The base of our vacuum circuit breaker needs a cross-member under its spring mechanism. Two base channels run from front to back. Their flat webs face each other 568 mm apart and are 50 mm high from the floor.

Datum: x = 0 midway between the webs, y = 0 at the frame's pole-side face, z up from the floor.

Two uprights of 40 x 40 mm steel angle stand on this part at z = 50. Both cover y = 0 to 40. One covers x = -98 to -58, the other x = 160 to 200. With the breaker closed, the mechanism and its weight press each upright down with about 2.2 kN, at x = -79 and x = 181.

Do not count on the floor for support, as it may not be flat. Nothing may reach below z = 0. Indoor use, up to 40 °C. We need 500 a year.

This is a beam between two channel webs, loaded at two points and with a flat top to stand on. Rolled S235 angle, 50 x 50 x 4 mm, gives both the seat and the depth. It only has to be sawn square to 568 mm, welded in and powder-coated with the frame.

One leg lies flat with its top at z = 50. It runs from y = -4 to 46, so the 40 mm uprights leave 4 mm in front and 6 mm behind for the weld beads. The other leg hangs down to floor level and makes the part stiff.

Carried by its ends alone, the angle is worst loaded under the left upright: 1,800 N x 205 mm / 2,570 mm³ = 144 MPa. An angle that is free to sway sideways would reach about 190, still under the yield of 235. A flat 50 x 4 mm bar has only 133 mm³ and would fold.

The sawn ends meet the webs over the whole section, so both legs can be welded to them.

The part in build123d (millimetres):

```python
"""Middle angle, drawn upside down. In place it is turned half round about the x axis, and its outer corner, here the origin, lies at y = 46, z = 50."""

from build123d import *

SHEET = 4
BASE_H = 50
BASE_X = 284


def outline(corners, plane=Plane.XY):
    """A polygon; a third number rounds that corner."""
    with BuildSketch() as sketch:
        with BuildLine():
            Polyline([corner[:2] for corner in corners], close=True)
        make_face()
        for x, y, radius in (corner for corner in corners if len(corner) == 3):
            fillet(sketch.vertices().sort_by_distance((x, y, 0))[0], radius)
    face = sketch.face()
    return plane * (face if face.normal_at().Z > 0 else -face)


def angle_section(leg, t=SHEET, plane=Plane.XY):  # stock with a sharp root
    return outline([(0, 0), (leg, 0), (leg, t), (t, t), (t, leg), (0, leg)], plane)


with BuildPart() as angle:
    extrude(angle_section(BASE_H, plane=Plane.YZ), BASE_X, both=True)

result = angle.part
```
